Lower half of a small infrared remote. Datum: centre of its outer back face, y toward the infrared end, z into the case, in mm.

- Front half: meets this one at z 7.2; outline 32 by 60, corner radius 12, wall 1.6. Its screw bosses end at z 10.2, at (7.5, 18) and (−7.5, −18), for 2.3 × 8 screws from the back.
- Circuit board: 27 by 52, underside at z 9.2, with holes for those screws.
- Under it, a coin cell of 20 mm in a holder that reaches down to z 3.7, centred.
- Infrared diode: 3 mm, on the axis x 0, z 7.2, looking out along y.
- Cell door: plate 24 by 26 by 1.6, centred, with a 7 mm tongue at −y and, on a tab 8.4 wide and as thick as the plate, a 7.8 boss at (−7, 19) up to z 4.1. Its M2.5 screw enters a brass insert, 3.5 over the knurl, 4 long.

The cell is changed with the case shut. Handheld, often dropped. 50,000 a year.

Changing the cell must not open the case, so this half has its own opening for the door, and the board stays screwed in. It is moulded in ABS with a 1.6 mm floor, 1.5° of draft and a 3 mm edge radius for the hand. The side walls are 2.95 mm thick, because the lip stands on them inside the front half's 1.6 mm wall; they cool more slowly than the floor and lengthen the cycle.

The door lies flush in a recess with 0.2 mm of play. Ledges 1 mm deep support it at both ends and leave a 24 by 24 mm way for the 20 mm cell. One ledge has a gap for the tongue.

A boss above the door's screw takes the insert in a 3.2 mm hole. The brass thread stands repeated cell changes better than a screw cut into plastic.

Two posts carry the board at z 9.2. Wells inside them sink the case screws to z 6.9, so the 8 mm screws reach 4.7 mm into the front half's bosses.

A lip 1.2 mm high locates the front half, and a half-round notch of 3.4 mm clears the diode.

The part in build123d (millimetres):

```python
"""Remote back."""

import math
from build123d import *

def tan(degrees):
    return math.tan(math.radians(degrees))


THIN_WALL = 1.6  # this half's floor, the door's plate and the front half's wall
RIB = 1.2
DRAFT = 1
FINE_DRAFT = 0.5  # ribs and bores
SHUT_DRAFT = 3  # where steel shuts on steel
SEAM = 0.15  # between two mouldings
CLEAR_D = 2.7
WELL_D = 5.4
SKIRT_DRAFT = 1.5
DOOR_T = 1.8
DOOR_PLAY = 0.2
TONGUE_W = 7
DOOR_HEAD_H = 2.1
INSERT_D = 3.5
INSERT_HOLE = 3.2
REMOTE_W = 32
REMOTE_L = 60
REMOTE_CORNER = 12
REMOTE_EDGE = 3
REMOTE_SPLIT = 7.2
REMOTE_BOARD_Z = 9.2
REMOTE_SCREWS, REMOTE_SCREW_Z = [(7.5, 18), (-7.5, -18)], 6.9
NOTCH_D = 3.4
HATCH_W, HATCH_L, HATCH_CORNER, HATCH_LEDGE = 24, 26, 2, 1  # the coin cell's door: a tongue at the rear, a captive screw at the front
HATCH_SCREW_AT, HATCH_SCREW_Z = (-7, 19), DOOR_HEAD_H + 0.2
HATCH_BOSS_D, HATCH_BOSS_Z = WELL_D + 2 * RIB, HATCH_SCREW_Z + DOOR_T
CUT = Mode.SUBTRACT
ON_FLOOR = (Align.CENTER, Align.CENTER, Align.MIN)


def taper(d, root, tip, draft=FINE_DRAFT, mode=Mode.ADD):
    """A round boss, or the hole of a core pin, along z: d across at its tip and wider toward its root."""
    length = abs(tip - root)
    add(Solid.make_cone(d / 2 + length * tan(draft), d / 2, length, Plane((0, 0, root), z_dir=(0, 0, tip - root))), mode=mode)


def slab(xs, ys, root, tip, draft=FINE_DRAFT, mode=Mode.ADD):
    """A rib or pocket along z that spans xs and ys at its tip and is wider toward its root."""
    (x0, x1), (y0, y1) = sorted(xs), sorted(ys)
    ends = [(root, abs(tip - root) * tan(draft)), (tip, 0)]
    rims = [Wire.make_polygon([(x0 - g, y0 - g, z), (x1 + g, y0 - g, z), (x1 + g, y1 + g, z), (x0 - g, y1 + g, z)]) for z, g in ends]
    add(Solid.make_loft(rims, ruled=True), mode=mode)


def about(middle, width):
    return middle - width / 2, middle + width / 2


def remote_half(end, inset=0):
    """The case from its split line to its back or its face at the height end."""
    way = 1 if end > REMOTE_SPLIT else -1
    with BuildPart() as half:
        with BuildSketch(Plane.XY.offset(REMOTE_SPLIT)):
            RectangleRounded(REMOTE_W - 2 * inset, REMOTE_L - 2 * inset, REMOTE_CORNER - inset)
        extrude(amount=end - way * inset - REMOTE_SPLIT, taper=SKIRT_DRAFT)
        fillet(half.faces().sort_by(Axis.Z)[-1 if way > 0 else 0].edges(), REMOTE_EDGE - inset)
    return half.part


def diode_notch():
    return Solid.make_cylinder(NOTCH_D / 2, 10, Plane((0, REMOTE_L / 2 - 5, REMOTE_SPLIT), z_dir=(0, 1, 0)))


def hatch_shape(grow=0):
    """The coin cell's door without its tongue, or grown, its recess: a plate, and a tab with the screw's boss."""
    x, y = HATCH_SCREW_AT
    with BuildPart() as hatch:
        with BuildSketch():
            RectangleRounded(HATCH_W + 2 * grow, HATCH_L + 2 * grow, HATCH_CORNER + grow)
            with Locations((x, y / 2)):
                SlotCenterToCenter(y, HATCH_BOSS_D + 0.6 + 2 * grow, rotation=90)
        extrude(amount=THIN_WALL, taper=SHUT_DRAFT)
        with Locations(HATCH_SCREW_AT):
            taper(HATCH_BOSS_D + 2 * grow, 1, HATCH_BOSS_Z, SHUT_DRAFT)
    return hatch.part


def hatch_opening():
    """What is hollowed in the back for the coin cell and its door: the door's recess, the way to the cell, and the insert's hole."""
    with BuildPart() as opening:
        add(hatch_shape(DOOR_PLAY))
        slab(about(0, HATCH_W), about(0, HATCH_L - 2 * HATCH_LEDGE), THIN_WALL, THIN_WALL + RIB, SHUT_DRAFT)
        with Locations((*HATCH_SCREW_AT, HATCH_BOSS_Z)):
            Cylinder(INSERT_HOLE / 2, REMOTE_BOARD_Z - HATCH_BOSS_Z, align=ON_FLOOR)
    return opening.part


lip = THIN_WALL + SEAM
with BuildPart() as back:
    add(remote_half(0))
    with BuildSketch(Plane.XY.offset(REMOTE_SPLIT)):
        for inset, mode in ((lip, Mode.ADD), (lip + RIB, CUT)):
            RectangleRounded(REMOTE_W - 2 * inset, REMOTE_L - 2 * inset, REMOTE_CORNER - inset, mode=mode)
        with Locations((0, REMOTE_L / 2)):
            Rectangle(NOTCH_D + 1, 10, mode=CUT)
    extrude(amount=1.2)
    with BuildSketch(Plane.XY.offset(REMOTE_SPLIT)):
        RectangleRounded(REMOTE_W - 2 * (lip + RIB), REMOTE_L - 2 * (lip + RIB), REMOTE_CORNER - lip - RIB)
    extrude(amount=THIN_WALL - REMOTE_SPLIT, taper=SKIRT_DRAFT, mode=CUT)
    # Ledges for the door at both ends, with a gap for its tongue, and the boss of its insert
    with PolarLocations(0, 2):
        slab(about(0, HATCH_W - 1), (HATCH_L / 2 - HATCH_LEDGE - 0.5, HATCH_L / 2 + 3), 1, THIN_WALL + RIB, DRAFT)
    slab(about(0, TONGUE_W + 0.6), (-HATCH_L / 2 - 4, 0), HATCH_BOSS_Z, THIN_WALL, SHUT_DRAFT, CUT)
    with Locations(HATCH_SCREW_AT):
        taper(HATCH_BOSS_D + 2 * (DOOR_PLAY + RIB), 1, HATCH_BOSS_Z + RIB, DRAFT)
        taper(2 * INSERT_D - 0.4, HATCH_BOSS_Z, REMOTE_BOARD_Z - 0.2, DRAFT)
    add(hatch_opening(), mode=CUT)
    with Locations(*REMOTE_SCREWS):
        taper(WELL_D + 2 * RIB - 0.4, 1, REMOTE_BOARD_Z, DRAFT)
        taper(WELL_D - 0.4, -1, REMOTE_SCREW_Z, DRAFT, CUT)
        taper(CLEAR_D, REMOTE_BOARD_Z + 1, REMOTE_SCREW_Z - 1, mode=CUT)
    add(diode_notch(), mode=CUT)

result = back.part
```
